- Closes a narrow cable duct that runs up the side of a drive pedestal on a test head hinge.
- Datum: the wall's outer face (x 0, toward the pedestal positive), the shaft's vertical plane (y 0, away from the prober positive) and the floor plate's top (z 0), in mm.
- Pedestal panel: x 28, with a cable opening from y −120 to 78.5 up to z 355.
- Base rail in front: y −170 to −120, top at z 282.
- Floor plate: M5 threads at x −14, y ±70.
- Cables enter at y −45, z 143 through a rubber grommet for a 60 hole.
- A separate lid lies on top. Its upper face is at z 394, its front edge is rounded to 24 and ends at z 366, and its M4 screws are at x 14, y −128 and 60.
- The electrics tray goes in afterwards, at x −2, from y −118 to 15.
- 60 a year.

One bent sheet can close the side, front, rear and top edge of the duct, so I make it a shallow tray standing on its edge. The flanges are 27.5 mm wide and end 0.5 mm from the pedestal panel. The wall runs back to y 112, well past the cable opening.

At the front it steps over the base rail. The upper front corner is cut round, to follow the lid's curve from inside.

The foot flange turns away from the pedestal. Its two M5 screws are then driven from the open side, before the electrics tray covers the front one. The top flange carries pressed-in M4 nuts, because nobody can hold a nut inside a 28 mm duct. The material is 1.5 mm DC01, laser cut, bent and powder coated.

CAD program (CadQuery, mm):

```python
"""Ledge wall. Closes the cable duct along the drive pedestal; x from its own outer face, y from the shaft's vertical plane.

z counts from the floor under the machine: the floor plate's top, the brief's z 0, is at z 82 here."""

import math
import cadquery as cq

CLEAR = {3: 3.4, 4: 4.5, 5: 6, 6: 6.6, 8: 9, 10: 11, 12: 13.5, 16: 19}
CLINCH = {3: (4.2, 6.3, 1.5), 4: (5.4, 7.9, 2)}  # self-clinching nuts: hole, body, height
CLINCH_HOLE = CLINCH[4][0]

GAP_X = 550  # the pedestals' inner faces, either side of the middle
SKIN, SEAM = 1.5, 1  # cover sheet (also its bend radius) and the gap between covers
FRONT_Y = -170
FLOOR_Z, FLOOR_T = 70, 12
DECK_Z = FLOOR_Z + FLOOR_T
RAIL_W, RAIL_H = 50, 40
RAIL_BACK = FRONT_Y + RAIL_W
PAD_LENGTH = 202
PAD_Z = DECK_Z + RAIL_H
BASE_TOP = PAD_Z + PAD_LENGTH + RAIL_H

LEDGE_FOOT_SCREWS = [(508, -70), (508, 70)]
LEDGE_X, LEDGE_BACK, LEDGE_TOP, LEDGE_R, LEDGE_SEAM_Z = 522, 112, 476, 24, 447
LEDGE_SCREW_X, LEDGE_SCREW_YS = 536, (-128, 60)
DUCT_YZ, DUCT_D = (-45, 225), 60  # the cables' way from the base into the drive pedestal

BEND = 2 * SKIN  # from a flange's outer face to where its bend begins
LAP = BEND + 5  # the short leg of a fold, which runs into the wall


def fold(plane, corner, u, v, length):
    """Extrudes a bent section: its outer faces meet at the corner, its legs reach u and v from there."""
    su, sv = math.copysign(1, u), math.copysign(1, v)
    return (
        cq.Workplane(plane, origin=corner)
        .moveTo(u, 0)
        .lineTo(su * BEND, 0)
        .tangentArcPoint((0, sv * BEND), relative=False)
        .lineTo(0, v)
        .lineTo(su * SKIN, v)
        .lineTo(su * SKIN, sv * BEND)
        .tangentArcPoint((su * BEND, sv * SKIN), relative=False)
        .lineTo(u, sv * SKIN)
        .close()
        .extrude(length)
    )


width, low, top, foot = GAP_X - SEAM / 2 - LEDGE_X, BASE_TOP + SEAM, LEDGE_TOP - SKIN, DECK_Z
fore, aft, nose = FRONT_Y + BEND, LEDGE_BACK - BEND, FRONT_Y + LEDGE_R + 2
heel = RAIL_BACK + 2

wall = (
    cq.Workplane("YZ")
    .polyline([(fore, low), (heel, low), (heel, foot + BEND), (aft, foot + BEND), (aft, top - BEND), (fore, top - BEND)])
    .close()
    .extrude(SKIN)
    .edges("|X and <Y and >Z")
    .fillet(LEDGE_R - BEND)
)

front_flange = fold("XY", (0, FRONT_Y, low), width, LAP, LEDGE_SEAM_Z - low)
back_flange = fold("XY", (0, LEDGE_BACK, foot + 2 * BEND), width, -LAP, top - foot - 4 * BEND)
# XZ faces -y, so these two run backwards
top_flange = fold("XZ", (0, nose, top), width, -LAP, -(aft - BEND - nose))
foot_flange = fold("XZ", (SKIN, heel + BEND, foot), -(width + SKIN), LAP, -(aft - heel - 2 * BEND))

duct = cq.Workplane("YZ").center(*DUCT_YZ).circle(DUCT_D / 2).extrude(SKIN)
foot_holes = (
    cq.Workplane("XY", origin=(-LEDGE_X, 0, foot))
    .pushPoints(LEDGE_FOOT_SCREWS)
    .circle(CLEAR[5] / 2)
    .extrude(SKIN)
)
clinch_holes = (
    cq.Workplane("XY", origin=(-LEDGE_X, 0, top - SKIN))
    .pushPoints([(LEDGE_SCREW_X, y) for y in LEDGE_SCREW_YS])
    .circle(CLINCH_HOLE / 2)
    .extrude(SKIN)
)

result = (
    wall.union(front_flange)
    .union(back_flange)
    .union(top_flange)
    .union(foot_flange)
    .cut(duct)
    .cut(foot_holes)
    .cut(clinch_holes)
)
```
